- Floor and front of a benchtop tester's housing; 100 a year.
- Datum: floor's outer face z = 0, deck's front edge x = 0, middle y = 0.
- Deck, 300 wide, underside at z = 130: held along its front at x = 6, y = 0 and ±130.
- Four posts stand on the floor, 150 x 260 apart about x = 105, with M6 screws from below. They carry 300 N from the deck to the feet.
- Rear panel's inner face at x = 208.5; three M3 screws into this part at z = 8.5, y = 0 and ±110.
- Removable side covers at y = ±150; each has five M3 screws into this part: at z = 8.5, x = 2.5, 82.5 and 162.5, and 15 and 85 up the front's slope, 6.5 behind its outer face.
- Electrical plate: four M3 points, 154 x 214 about x = 105.
- The front leans back 20° for reading. Up the slope from its lower edge, seen by the operator:
  - window 156 x 86, centre 22 left, 58.5 up; screen studs M3, 177 x 80, centre 22 left, 56 up
  - four 16 mm controls, 91 and 121 right, 20 and 62 up
  - rocker cut-out 13 x 19.2, 125.5 left, 49.5 up
- Dry indoor use, oily hands.

The posts take the deck load straight to the feet, so the sheet only has to hold its shape and carry the controls. One piece of 1.5 mm DC01, laser cut and folded, does that without tooling.

Floor, a 25 mm upright strip, leaning front and top lip follow from three folds. A fourth turns up a 16 mm flange for the rear panel. The lip passes under the deck's front edge and takes its three screws.

The front and floor also get 16 mm side flanges. They stiffen the open ends and give the covers something to screw to. Reliefs 1.5 mm wide at the flange ends keep the folds from tearing the sheet.

Thread in 1.5 mm sheet would strip under repeated service, so the threaded points are 4.2 mm holes for clinch nuts and standoffs. Those in the flanges and the lip are finished in a jig. The screen's studs press into 3 mm holes. Control holes are 16.2 mm. Powder coat protects the steel against oily hands.

The model, in build123d:

```python
"""Cabinet body."""

from functools import cache
from math import cos, radians, sin, tan
from build123d import *

X, Y, Z = Vector(1, 0, 0), Vector(0, 1, 0), Vector(0, 0, 1)
CUT = Mode.SUBTRACT
SIDES = (-1, 1)


def corners(a, b, x=0, y=0):
    """The four corners of a rectangle a by b about (x, y)."""
    return [(x + i * a / 2, y + j * b / 2) for i in SIDES for j in SIDES]


CLEAR = {2: 2.4, 2.5: 2.9, 3: 3.4, 4: 4.5, 5: 5.5, 6: 6.6}
CLINCH_HOLE = 4.2
WIDTH = 300
DEPTH = 210
CABINET_H = 130
SHEET_T, BEND_R, FLANGE, LIP, RELIEF = 1.5, 1.5, 16, 13, 1.5
BEND_OUT = SHEET_T + BEND_R
RELIEF_DEPTH = BEND_OUT + 0.8
LEAN, KNEE_H, BROW_X = 20, 25, -2
KNEE_X = BROW_X - (CABINET_H - KNEE_H) * tan(radians(LEAN))
BODY_LINE = [(LIP, CABINET_H), (BROW_X, CABINET_H), (KNEE_X, KNEE_H), (KNEE_X, 0), (DEPTH - SHEET_T, 0), (DEPTH - SHEET_T, FLANGE)]
PANEL = Plane((KNEE_X, 0, KNEE_H), -Y, (-cos(radians(LEAN)), 0, sin(radians(LEAN))))
FLOOR = Plane((0, 0, 0), Y, -Z)
PANEL_FLANGE = (7, 98)
FLOOR_FLANGE = (-12, 180)
PANEL_NUTS = [(p.X, p.Z) for p in (PANEL.from_local_coords((0, s, -6.5)) for s in (15, 85))]
FLOOR_NUTS = [(2.5 + 80 * i, 8.5) for i in range(3)]
LIP_NUTS = [(y, 8.5) for y in (-110, 0, 110)]  # rear panel to body
DECK_EDGE = 6
DECK_FRONT, DECK_REAR = ([(x, y) for y in (-130, 0, 130)] for x in (DECK_EDGE, DEPTH - DECK_EDGE))
PILLARS = corners(150, 260, DEPTH / 2)
WINDOW, WINDOW_AT, SCREEN_AT = (156, 86), (-22, 58.5), (-22, 56)
SCREEN_HOLES = corners(177, 80)
SCREEN_STUDS = [(SCREEN_AT[0] + x, SCREEN_AT[1] + y) for x, y in SCREEN_HOLES]
ROCKER_AT, ROCKER_CUT = (-125.5, 49.5), (13, 19.2)  # KCD1 cut-out
OK_AT, NG_AT, START_AT, STOP_AT, CONTROL_HOLE = (91, 62), (121, 62), (91, 20), (121, 20), 16.2  # IEC 60947-5-1 D16
CONTROLS = [OK_AT, NG_AT, START_AT, STOP_AT]
TRAY_X = 105
TRAY_HOLES = corners(154, 214)


def at(point, z=Z, x=None):
    return Plane(origin=point, x_dir=x, z_dir=z).location


def lift(points, z):
    return [(x, y, z) for x, y in points]


def slab(x0, x1, y0, y1, z0, z1, mode=Mode.ADD):
    with Locations(((x0 + x1) / 2, (y0 + y1) / 2, (z0 + z1) / 2)):
        Box(abs(x1 - x0), abs(y1 - y0), abs(z1 - z0), mode=mode)


def bosses(points, way, d, length, mode=Mode.ADD):
    with Locations(*[at(p, way) for p in points]):
        Cylinder(d / 2, length, align=(Align.CENTER, Align.CENTER, Align.MIN), mode=mode)


def holes(points, way, d, depth, lead=0):
    bosses(points, way, d, depth, CUT)
    if lead:
        with Locations(*[at(p, way) for p in points]):
            Cone(d / 2 + lead, d / 2, lead, align=(Align.CENTER, Align.CENTER, Align.MIN), mode=CUT)


def folded(line, plane, t=SHEET_T, r=BEND_R):
    """The section of a bent sheet whose outside follows line, turning left."""
    with BuildSketch(plane) as sketch:
        with BuildLine():
            FilletPolyline(*line, radius=r + t)
            offset(amount=t, side=Side.LEFT)
        make_face()
    return sketch.sketch


def side_flanges(face, span):
    """Folds both side edges of a cabinet face inward, with a relief at each end."""
    a, b = span
    for s in SIDES:
        with Locations(face):
            slab(s * (WIDTH / 2 - BEND_OUT), s * WIDTH, a, b, -2 * SHEET_T, 1, CUT)
            for y in (a - RELIEF, b):
                slab(s * (WIDTH / 2 - RELIEF_DEPTH), s * WIDTH, y, y + RELIEF, -2 * SHEET_T, 1, CUT)
        section = Plane(face.from_local_coords((s * WIDTH / 2, (a + b) / 2, 0)), face.x_dir * s, face.y_dir * s)
        extrude(folded([(-2 * BEND_OUT, 0), (0, 0), (0, FLANGE)], section), (b - a) / 2, both=True)


@cache
def make_cabinet_body():
    with BuildPart() as body:
        extrude(folded(BODY_LINE, Plane.XZ), WIDTH / 2, both=True)
        side_flanges(PANEL, PANEL_FLANGE)
        side_flanges(FLOOR, FLOOR_FLANGE)
        with BuildSketch(PANEL):
            with Locations(WINDOW_AT):
                Rectangle(*WINDOW)
            with Locations(ROCKER_AT):
                Rectangle(*ROCKER_CUT)
            with Locations(*CONTROLS):
                Circle(CONTROL_HOLE / 2)
            with Locations(*SCREEN_STUDS):
                Circle(3 / 2)
        extrude(amount=-SHEET_T, mode=CUT)
        holes([(x, -WIDTH / 2, z) for x, z in PANEL_NUTS + FLOOR_NUTS], Y, CLINCH_HOLE, WIDTH)
        holes(lift(DECK_FRONT, CABINET_H), -Z, CLINCH_HOLE, SHEET_T)
        holes([(DEPTH - SHEET_T, y, z) for y, z in LIP_NUTS], -X, CLINCH_HOLE, SHEET_T)
        holes([(TRAY_X + x, y, 0) for x, y in TRAY_HOLES], Z, CLINCH_HOLE, SHEET_T)
        holes(lift(PILLARS, 0), Z, CLEAR[6], SHEET_T)
    return body.part


result = make_cabinet_body()
```
